A hollow sheet-metal stand holds a calibration plate for an optical scanner. It must not shift if someone bumps into it. Design the foot that ties it to the concrete. There is one at each end, so 80 a year.

Datum: the middle of the stand, at floor level. The end walls are upright 3 mm sheets whose inner faces lie 342 mm from the middle, lengthwise. Across, the space inside at floor level runs from −232 to +212 mm.

The floor anchors are M12, with washers of Ø23. They can only be drilled and tightened from above, through an opening in the stand's top that spans ±160 mm across and ±300 mm lengthwise. The calibration plate covers it afterwards. Nothing may show outside the stand.

The opening in the top decides where the anchors go. I put two in each foot, 120 mm either side of the middle and 282 mm out lengthwise. A socket then passes the opening's edge at 300 mm, and the anchors still stand well apart.

The foot is a flat plate of 420 x 120 mm. Its long edge lies against the end wall and is welded there, and 60 mm in from that edge is the line of the anchors. At 420 mm it fits between the side walls with 2 mm to spare on the tighter side.

I take S235, 8 mm thick, so that the anchors press on a stiff plate and do not pull a thin sheet out of shape. The plate and its two Ø13.5 holes are laser-cut, and no bending is needed. It is powder-coated with the stand.

The model, in CadQuery:

```python
"""Stand sole. Its origin is the middle of its underside, at floor level and 282 mm lengthwise from the middle of the stand; x runs across the stand."""

import cadquery as cq

METRIC = {3: (0.5, 3.4, 5.5, 2.5), 4: (0.7, 4.5, 7, 3), 5: (0.8, 5.5, 8.5, 4), 6: (1, 6.6, 10, 5), 8: (1.25, 9, 13, 6), 10: (1.5, 11, 16, 8), 12: (1.75, 13.5, 18, 10), 16: (2, 17.5, 24, 14)}
END_PLATE = 8
STAND_SOLE = (420, 120)
STAND_ANCHORS = (-120, 120)

sole = (
    cq.Workplane("XY")
    .rect(*STAND_SOLE)
    .extrude(END_PLATE)
    .edges("|Z")
    .fillet(5)
    .faces(">Z")
    .workplane(origin=(0, 0, END_PLATE))
    .pushPoints([(x, 0) for x in STAND_ANCHORS])
    .hole(METRIC[12][1])
)

result = sole
```
